- A blue marker light on each front corner of a robot's body, seen from the front and from the side.
- Datum: the body's centre at its waist. The skin's outside rounds the corner from 171 mm sideways, 215 mm forward to 209 mm sideways, 110 mm forward; its surface comes as a file. It has the same shape above and below the waist for 55 mm.
- The skin is 3 mm thick, with a 22.5 mm hole at waist height, square to the surface, three tenths of the way round from the front.
- The lamp is a round board of 22.2 mm with blue LEDs, wired from behind. The lens has to carry it.
- Indoors, brushed by people and bags.
- 400 a year; one shape should serve left and right.

The lens follows a skin that curves both ways. At 400 a year I print it in translucent blue resin, which needs no tool.

The visible part is a 1.5 mm shell, 35 mm high, wrapped round the corner so that it shows from both directions. It stands on a 0.5 mm bed of clear adhesive, and so only 2 mm proud of the skin. Round the bend, shell and bed are both about a tenth thinner. Square outer edges would catch sleeves and bags, so they are rounded to 1 mm, and the shell's four corners to 3 mm.

A collar behind it enters the 22.5 mm hole. It is 22.2 mm outside, which locates the lens while the adhesive sets, and reaches 8 mm back from the skin's outer face. That leaves 5 mm inside the body, where the board is glued to its end. The 1.5 mm wall leaves a 19.2 mm opening for the LEDs.

The lens is symmetrical about the waist, as the skin is there. Turned upside down, it fits the other corner.

The part in CadQuery (millimetres):

```python
"""Light lens, in place on the right-hand corner as one faces the robot.

The origin lies on the floor under the body's centre, 835 below the brief's datum; -y points forward and z up.
"""

import math
import cadquery as cq

HEIGHT = 1200
FOOT_Z, SEAM_Z, WAIST_Z, RIM_Z = 118, 432, 835, 1167
SEAM = 1
DRAFT = 3
SIDE_FLAT = 110  # the sides run straight so far forward from the body's centre
FULL = 0.6  # how full the corners are
FACE_X, FACE_Y = 171, 215  # the flat front face: half its width, and how far forward it lies
BODY = [  # height, half width, half depth, half width of the face, crown of the face
    (FOOT_Z, 293, 290, 190, 31),
    (SEAM_Z, 271, 262, 176, 26.6),
    (490, 267, 250, 174, 21),
    (585, 252, FACE_Y, FACE_X, 0),
    (690, 232, FACE_Y, FACE_X, 0),
    (780, 218.5, FACE_Y, FACE_X, 0),
    (WAIST_Z, 215, FACE_Y, FACE_X, 0),
    (890, 218.5, FACE_Y, FACE_X, 0),
    (970, 228, FACE_Y, FACE_X, 0),
    (RIM_Z, 241.8, FACE_Y, FACE_X, 0),
]
LENS_H, LENS_T, LENS_X, LENS_Y, LENS_BOSS, LENS_DEEP = 35, 1.5, 174, -125, 22.2, 8
LENS_BOND = 0.5  # a bed of clear adhesive
LENS_CORNER, LENS_EDGE = 3, 1  # rounded, so that sleeves and bags don't catch
LENS_ROUND = 0.3  # how far round the corner the lamps stand
UP = (0, 0, 1)


def tan(degrees):
    return math.tan(math.radians(degrees))


def body_row(z):
    """The body's sizes at height z: straight at the foot and the rim, and never overshooting between."""
    rates = [[(v - u) / (b[0] - a[0]) for u, v in zip(a[1:], b[1:])] for a, b in zip(BODY, BODY[1:])]
    between = [[2 * p * q / (p + q) if p * q > 0 else 0 for p, q in zip(a, b)] for a, b in zip(rates[1:-2], rates[2:-1])]
    slopes = [rates[0], rates[0], *between, rates[-1], rates[-1]]
    k = min(max(sum(row[0] <= z for row in BODY) - 1, 0), len(BODY) - 2)
    h = BODY[k + 1][0] - BODY[k][0]
    t = (z - BODY[k][0]) / h
    return [(1 + 2 * t) * (1 - t) ** 2 * a + t * (1 - t) ** 2 * h * p + t * t * (3 - 2 * t) * b + t * t * (t - 1) * h * q
            for a, b, p, q in zip(BODY[k][1:], BODY[k + 1][1:], slopes[k], slopes[k + 1])]


def shrunk(row, side, front, edge):
    """A row moved inward: at the side, in the middle of the face, and at the face's edge."""
    a, b, face, crown = row
    turn = math.atan(2 * crown / face)
    return a - side, b - front, face - edge * math.sin(turn), crown + edge * math.cos(turn) - front


def half_outline(z, row, end=0.0, flat=SIDE_FLAT):
    """The front half of a section, from left to right: side, corner, crowned face, corner, side."""
    a, b, face, crown = row
    lean, rise = tan(DRAFT), 2 * crown / face
    x = (a + lean * (crown - b - rise * face)) / (1 - lean * rise)
    start = cq.Vector(face, crown - b, z)
    corner = cq.Vector(x, crown - b + rise * (x - face), z)
    stop = cq.Vector(a - lean * flat, -flat, z)
    right = [start, start + (corner - start) * FULL, stop + (corner - stop) * FULL, stop, cq.Vector(a + lean * end, end, z)]
    left = [cq.Vector(-p.x, p.y, z) for p in right]
    return [
        cq.Edge.makeLine(left[4], left[3]),
        cq.Edge.makeBezier(left[3::-1]),
        cq.Edge.makeBezier([left[0], cq.Vector(0, -b - crown, z), right[0]]),
        cq.Edge.makeBezier(right[:4]),
        cq.Edge.makeLine(right[3], right[4]),
    ]


def half_section(z, row, end):
    edges = half_outline(z, row, end)
    return cq.Wire.assembleEdges([*edges, cq.Edge.makeLine(edges[-1].endPoint(), edges[0].startPoint())])


def skin(z0, z1, inset, end=-SEAM / 2):
    """The front half of the body between two heights, so far inside its surface."""
    count, sections = max(round((z1 - z0) / 15), 5), []
    for z in (z0 + (z1 - z0) * k / (count - 1) for k in range(count)):
        row, above = body_row(z), body_row(z + 1)
        slopes = above[0] - row[0], above[1] - row[1], above[1] - above[3] - row[1] + row[3]
        sections.append(half_section(z, shrunk(row, *(inset * math.hypot(1, s) for s in slopes)), end))
    return cq.Workplane(obj=cq.Solid.makeLoft(sections))


def lens_seat():
    corner = half_outline(WAIST_Z, body_row(WAIST_Z))[3]
    along = corner.tangentAt(LENS_ROUND)
    return cq.Plane(origin=corner.positionAt(LENS_ROUND), xDir=along, normal=along.cross(cq.Vector(*UP)))


LENS_SEAT = lens_seat()


def make_light_lens():
    low, high = WAIST_Z - LENS_H / 2, WAIST_Z + LENS_H / 2
    limits = cq.Workplane("XY", origin=(LENS_X, -300, 0)).box(300 - LENS_X, LENS_Y + 300, HEIGHT, centered=False)
    lens = (
        skin(low, high, -LENS_BOND - LENS_T)
        .cut(skin(low - 1, high + 1, -LENS_BOND, 1))
        .intersect(limits)
    )
    lens = lens.edges().sort(lambda e: e.Length())[:4].fillet(LENS_CORNER)  # the short edges, through the shell's thickness
    lens = lens.faces().sort(lambda f: f.Area())[-1].edges().fillet(LENS_EDGE)  # all round the outer face
    collar = (  # the collar that holds the light board
        cq.Workplane(LENS_SEAT)
        .workplane(offset=-LENS_DEEP)
        .circle(LENS_BOSS / 2)
        .circle(LENS_BOSS / 2 - 1.5)
        .extrude(2 * LENS_DEEP)
        .intersect(skin(low, high, -LENS_BOND - LENS_T / 2))
    )
    return lens.union(collar)


result = make_light_lens()
```
